Under each arm of a spraying drone hangs the motor's controller board, and it needs a housing that keeps spray out and gets heat away. Work from the middle of the housing's open top. The top closes against a flat surface 60 mm wide, through a rubber sheet, with four long 2.9 mm screws at (±53.5, ±22.5). The board is 96 × 48 mm, lies 15 mm below the top and takes M3 screws at (-43, -19), (44, -12.7) and (-0.5, 20.4). Its leads come down through the rubber sheet, which seals round each of them, and are soldered to the board at x = -41 and -32.5 and in a row at y = 20. Its transistors shed about 30 W through its underside, over an area of 32 × 34 mm centred on (23.5, -3). Rotor wash blows past outside. The yearly need is 80,000.

Thirty watts in a sealed box must leave through the wall, which rules out plastic. Die-cast A380 gives tub, fins and screw posts in one shot.

The tub is 120 × 58 × 21 mm with 3 mm walls and a 2.5 mm floor. Under the transistors the floor rises to 1 mm from the board, and a soft pad fills the gap. With a pad of 5 W/mK, 30 W across 1,088 mm² costs only 5.5 K. Seven fins, 5 mm high and 96 mm long, stand on the outside. They stand up in the die's direction of pull, so no slide is needed.

The board lies on three posts with M3 threads. Below each, a boss stands out past the fins, so the drilled hole ends in solid metal and lets no water in. The four closing screws run through pillars in the corners, outside the sealed room.

The model, in CadQuery:

```python
"""Controller case."""

import math
import cadquery as cq

WALL = 3
DRAFT = 1.5
M3_CLEAR = 3.4
ESC_L = 120
ESC_W = 58
ESC_H = 21
ESC_FLOOR = 2.5
FIN_H = 5
FINS = 7
ESC_SCREWS = [(x, y) for x in (-53.5, 53.5) for y in (-22.5, 22.5)]
ESC_BOARD_SCREWS = [(-43, -19), (44, -12.7), (-0.5, 20.4)]
ESC_BOARD_Z = -15
HEAT_PAD, HEAT_PAD_AT, HEAT_PAD_T = (32, 34, 2), [(23.5, -3)], 1  # under the transistors, clear of all solder joints


def tan(angle):
    return math.tan(math.radians(angle))


MIDDLE = ((0, 0),)


def oblong(w, h, r, z):
    sketch = cq.Sketch().rect(w, h).vertices().fillet(r).reset()
    return sketch.moved(cq.Location(cq.Vector(0, 0, z)))


def block(w, h, r, z0, z1, draft, at=MIDDLE):
    """Blocks w x h with corners r at z0, narrowing toward z1."""
    less = abs(z1 - z0) * tan(draft)
    solid = (
        cq.Workplane("XY")
        .placeSketch(oblong(w, h, r, z0), oblong(w - 2 * less, h - 2 * less, r - less, z1))
        .loft(ruled=True)
        .val()
    )
    return cq.Workplane("XY").pushPoints(at).eachpoint(lambda loc: solid.moved(loc))


def post(d, z0, z1, draft, at):
    """Round posts of diameter d at z0, narrowing toward z1."""
    height = abs(z1 - z0)
    solid = cq.Solid.makeCone(
        d / 2,
        d / 2 - height * tan(draft),
        height,
        cq.Vector(0, 0, z0),
        cq.Vector(0, 0, math.copysign(1, z1 - z0)),
    )
    return cq.Workplane("XY").pushPoints(at).eachpoint(lambda loc: solid.moved(loc))


def esc_casting():
    floor = ESC_FLOOR - ESC_H
    corners = [(x + math.copysign(4, x), y + math.copysign(4, y)) for x, y in ESC_SCREWS]
    pocket = block(ESC_L - 2 * WALL, ESC_W - 2 * WALL, 3.5, 0, floor, 2.5).cut(
        block(16, 16, 4, 0, floor, -2.5, corners)
    )
    case = block(ESC_L, ESC_W, 6.5, 0, -ESC_H, DRAFT).cut(pocket)
    for end in (0, -ESC_H):
        case = case.cut(post(M3_CLEAR, 6 - ESC_H, end, -2.5, ESC_SCREWS))
    fins = [(0, (k - FINS // 2) * 19 / 3) for k in range(FINS)]
    return (
        case.union(block(ESC_L - 24, 2.6, 1, -ESC_H, -ESC_H - FIN_H, 4, fins))
        .union(block(*HEAT_PAD, ESC_BOARD_Z - HEAT_PAD_T, floor, -3, HEAT_PAD_AT))
        .union(post(7, floor, ESC_BOARD_Z, 3, ESC_BOARD_SCREWS))
        .union(post(8, -ESC_H, -ESC_H - FIN_H - 2, 3, ESC_BOARD_SCREWS))
    )


ESC_TAP_DEPTH = 6

taps = cq.Workplane("XY", origin=(0, 0, ESC_BOARD_Z)).pushPoints(ESC_BOARD_SCREWS)

result = (
    esc_casting()
    .cut(taps.circle(3 / 2).extrude(-ESC_TAP_DEPTH))
    .cut(taps.circle(2.5 / 2).extrude(-ESC_TAP_DEPTH - 1.5, combine=False))
)
```
